Each robot cleaner drives on two of these wheels, 400,000 a year in all. The wheel is pressed on a knurled steel axle end, 2.4 mm across before knurling and 9.8 mm long with a lead-in, which starts at a shoulder of 3 mm diameter. Taking the shoulder as zero and outward as positive, the wheel must seat there, and the turret beside it stands at -0.2 mm. A rubber tyre, 28 mm outside, 10 mm wide and 21.3 mm inside when relaxed, must be centred at 5.3 mm and stay on by its own stretch. The pair passes up to 25 mN m to the floor, and a hand pressing on the robot can load one wheel with 27 N. Floors are indoor and sometimes damp.

The tyre needs a firm seat and the axle a long grip, with little plastic between them. A 22 mm rim stretches the tyre by 3%. It is 9.6 mm wide, just inside the tyre's edges.

The hub is 10.6 mm long, so its middle falls on the tyre's centre line, and it reaches 0.8 mm past the axle's end. Its 2.38 mm bore presses on the steel, and the knurl bites into the ABS to carry the torque, since moulding tolerance can use up the 0.02 mm of interference. The bore's edge is broken by only 0.05 mm, because the shoulder offers a ring just 0.3 mm wide to seat on; the axle brings the lead-in.

A 1.5 mm web in the middle joins hub and rim. ABS is moulded with the parting line through that web, and both halves draft away from it. The wheel is therefore symmetrical and fits either end of the axle.

CAD program (CadQuery, mm):

```python
"""Drive wheel, turned about z. z = 0 is its middle, 5.3 mm outward from the axle's shoulder."""

import cadquery as cq

TURRET_W = 25
END_D = 2.4
LIGHT_PRESS = 0.02
PLAY = 0.2
WHEEL_RIM = 22
WHEEL_W = 10
TRACK = 36

rim_d = WHEEL_RIM
hub_l = TRACK - TURRET_W - 2 * PLAY
bore_d = END_D - LIGHT_PRESS
edge = 0.05

r, half, hub = rim_d / 2, WHEEL_W / 2 - 0.2, hub_l / 2
side = [(bore_d / 2, hub - edge), (bore_d / 2 + edge, hub), (2.9, hub), (3.05, 0.75), (r - 1.45, 0.75), (r - 1.3, half), (r - 0.1, half)]

result = (
    cq.Workplane("XZ")
    .polyline([*side, (r, 0), *[(x, -z) for x, z in side[::-1]]])
    .close()
    .revolve(360, (0, 0), (0, 1))
)
```
